A welding crawler needs 400 of these a year: a case that holds one worm set in grease for life, in grit and rain, and takes up to 350 N of worm thrust either way. From the middle of the axle, the worm's axis crosses 28 mm above; the bronze wheel is 43 mm across with a 30 mm hub, and the worm is 18 mm across. The worm's shaft runs in an 8 × 22 × 7 bearing starting 23 mm outward, with a 0.5 mm shim between it and its circlip, and an 8 × 16 × 5 bearing from 13 to 18 mm inward, and an 18 mm pulley ends 21 mm inward. The belt's guard, which drops out downward, ends 25.3 mm inward. Road wheels of 63 mm turn 12.5 mm to either side of the middle, the running surface, a sleeve 426 mm across, lies below and comes within 31.5 mm, the end plate leaves room to 34.4 mm outward and 17.4 mm to each side, and the housing above, at 42.7 mm, has M4 holes 13 mm inward and 18 mm outward, 13 mm off the middle.

One closed piece of 6061, milled and bored, has no joint to leak. The worm wheel goes in sideways through a 45 mm bore, and the same bore then seats a 30 × 45 lip seal on each side of its hub. The wall round it is 2.5 mm, which keeps the belly 6.5 mm off the running surface.

Beside the road wheels the case is 23 mm wide, 1 mm clear of each. Above them it widens to 34 mm for the bearings and four M4 threads.

All the worm's bores are cut from the outer end, in falling sizes: 22 for the large bearing, 19 to pass the 18 mm worm, 16 for the small bearing and 13 for the shaft. That keeps both bearings in line. A shoulder and a circlip groove hold the large bearing against thrust from either side. A 5 mm deep recess, open at the top, houses the pulley's end and lets the belt rise.

The model, in OpenSCAD:

```openscad
// Gear case. One closed piece for each worm set, packed for life with synthetic worm gear grease; two lip seals and two sealed bearings shut it.
//
// The origin is on the crown of the running sleeve, under the middle of the crawler: the middle of the axle lies at X = 70, Z = 21.3; +X is outward and +Z up.

$fn = 96;
eps = 0.01;

PITCH = 0.7;  // M4
LEAD_IN = 0.5;
SLEEVE_D = 426;
DECK = 64;
WHEEL_D = 63;
AXLE_X = 70;
AXLE_Z = sqrt(pow((SLEEVE_D + WHEEL_D) / 2, 2) - pow(AXLE_X, 2)) - SLEEVE_D / 2;
WORM_BEARING = [8, 22, 7];
WORM_SUPPORT = [8, 16, 5];
SHIM = 0.5;
MODULE = 1;
TEETH = 40;
WORM_D = 16;
CENTRES = (TEETH * MODULE + WORM_D) / 2;
GEAR_HUB_D = 30;
WORM_Z = AXLE_Z + CENTRES;
WORM_L = 22;
WORM_HUB_L = 12;
// each worm lies between two bearings 42 apart, which leaves 0.005 of bow; its own 608 takes its thrust, 250 N rated and 350 N at the peak
THRUST_X = AXLE_X + WORM_L / 2 + WORM_HUB_L;
SUPPORT_X = 52;
THRUST_END = THRUST_X + WORM_BEARING[2];
CIRCLIP = [23, 1, 1.1];  // DIN 472 for a 22 bore: groove's diameter, ring, groove's width
// half widths between the wheels and over them
CASE_T = 11.5;
CASE_W = 17;
CASE_R = 25;
CASE_BELLY = 34;
// the pulley stands in a hood, so the belt guard drops straight out between the cases
CASE_X = [AXLE_X - CASE_R, 104];
CASE_HOOD = [50, 20];
CASE_PASSAGE = 19;
CASE_EXIT = 13;
WHEEL_ROOM_R = WHEEL_D / 2 + 1;
CASE_SCREWS = [for (x = [57, 88], s = [-1, 1]) [x, s * 13]];
SEAL = [GEAR_HUB_D, 45, 4];  // the wheel goes in through a seal's seat
BELLY_FILLET = 6.5;

module panel(x0, x1, y0, y1) {
    translate([x0, y0]) square([x1 - x0, y1 - y0]);
}

// The cutters go down from z = 0.
module drill(d, depth) {
    translate([0, 0, -depth]) cylinder(d = d, h = depth + eps);
}

module sink(d, small) {
    depth = (d - small) / 2;
    translate([0, 0, -depth])
        cylinder(r1 = small / 2, r2 = d / 2 + eps, h = depth + eps);
}

// A blind thread, with its core drilled three pitches deeper.
module tap(size, depth) {
    drill(size, depth);
    drill(size - PITCH, depth + 3 * PITCH);
}

module seat(d, depth, lead_in = LEAD_IN) {
    drill(d, depth);
    sink(d + 2 * lead_in, d);
}

module case_profile() {
    offset(r = -BELLY_FILLET) offset(delta = BELLY_FILLET) union() {
        panel(CASE_X[0], CASE_X[1], CASE_BELLY, DECK);
        panel(CASE_X[0], AXLE_X, AXLE_Z, DECK);
        translate([AXLE_X, AXLE_Z]) circle(CASE_R);
    }
}

module hood() {
    translate([CASE_X[0] - eps, 0, 0])
        rotate([90, 0, 90])
            linear_extrude(height = CASE_HOOD[0] - CASE_X[0] + eps)
                hull()
                    for (z = [WORM_Z, 2 * DECK - WORM_Z])
                        translate([0, z]) circle(d = CASE_HOOD[1]);
}

module gear_case_blank() {
    difference() {
        rotate([90, 0, 0])
            linear_extrude(height = 2 * CASE_W, center = true) case_profile();
        hood();
        for (s = [-1, 1])
            translate([AXLE_X, s * CASE_W, AXLE_Z]) rotate([-90 * s, 0, 0]) {
                drill(2 * WHEEL_ROOM_R, CASE_W - CASE_T);
                translate([0, 0, CASE_T - CASE_W]) seat(SEAL[1], CASE_T + eps);
            }
        for (p = CASE_SCREWS)
            translate([p[0], p[1], DECK]) tap(4, 7.5);
    }
}

module axis(x) {
    translate([x, 0, WORM_Z]) rotate([0, 90, 0]) children();
}

nose = CASE_X[1];
groove = CIRCLIP[0];
width = CIRCLIP[2];

difference() {
    gear_case_blank();
    axis(nose) seat(WORM_BEARING[1], nose - THRUST_X);
    axis(THRUST_END + SHIM) cylinder(d = groove, h = width);
    axis(nose) drill(CASE_PASSAGE, nose - SUPPORT_X - WORM_SUPPORT[2]);
    axis(SUPPORT_X + WORM_SUPPORT[2]) seat(WORM_SUPPORT[1], WORM_SUPPORT[2], 0.3);
    axis(nose) drill(CASE_EXIT, nose - CASE_HOOD[0] + eps);
}
```
